The fixed frame of the mast has two upright channel rails, 150 mm deep, with their webs outwards. Cross bars join them, but these must stand well behind the rails because the moving frames and their chains pass between. Please design the side piece that links a rail to the end of a cross bar.

From the rail's rear edge: the bar, 30 x 100 mm, lies 192 to 222 mm to the rear, and its end is flush with the web's outer face. A lift ram stands between rail and bar, inside that face. On two pieces of every three, a saddle that steadies the ram will be welded on the top edge, 13 to 97 mm behind the rail; keep that stretch flat.

On the same two, a lift chain pulls up with 11 kN, 173 mm behind the rail. 600 a year.

A flat plate on the outside of the rail passes the ram without a bend, so this is 20 mm S355, laser-cut and welded.

It overlaps the rail's web by 135 mm, which leaves 15 mm at the front for the weld, and it is 165 mm high. The chain's 11 kN at 173 mm makes 1.9 kN·m at the rail's rear edge. A 165 x 20 mm section carries that at 21 MPa. The margin is for sideways racking of the frame, which bends the plate across its thickness.

The front corners have 80 mm radii, so the weld runs round without stopping at a sharp end. The top edge is flat over the saddle's whole length. Its 20 mm gives the saddle's weld a footing. From above the bar the plate slopes down to a tail, 82 mm high, that ends 293 mm behind the rail. The outline is flat and has no holes, so it fits either side of the mast.

CAD program (FreeCAD, mm):

```python
"""Tie plate. x runs to the rear, and the rail's rear edge is at x = 705; z = 0 is the plate's lower edge, y = 0 the middle of its thickness."""

import FreeCAD as App
import Part
from FreeCAD import Vector

TIE_T = 20
TIE_H = 165
TIE_X = (570, 910, 998)

nose, shoulder, tail = TIE_X
# (x, z, radius)
corners = [(nose, 0, 80), (tail, 0, 45), (tail, 82, 40), (shoulder, TIE_H, 40), (nose, TIE_H, 80)]

points = [Vector(x, -TIE_T / 2, z) for x, z, radius in corners]
profile = Part.Face(Part.makePolygon(points + points[:1]))
plate = profile.extrude(Vector(0, TIE_T, 0))

for x, z, radius in corners:
    edges = [e for e in plate.Edges if e.CenterOfMass.distanceToPoint(Vector(x, 0, z)) < 0.01]
    plate = plate.makeFillet(radius, edges)

result = plate
Part.show(result)
```
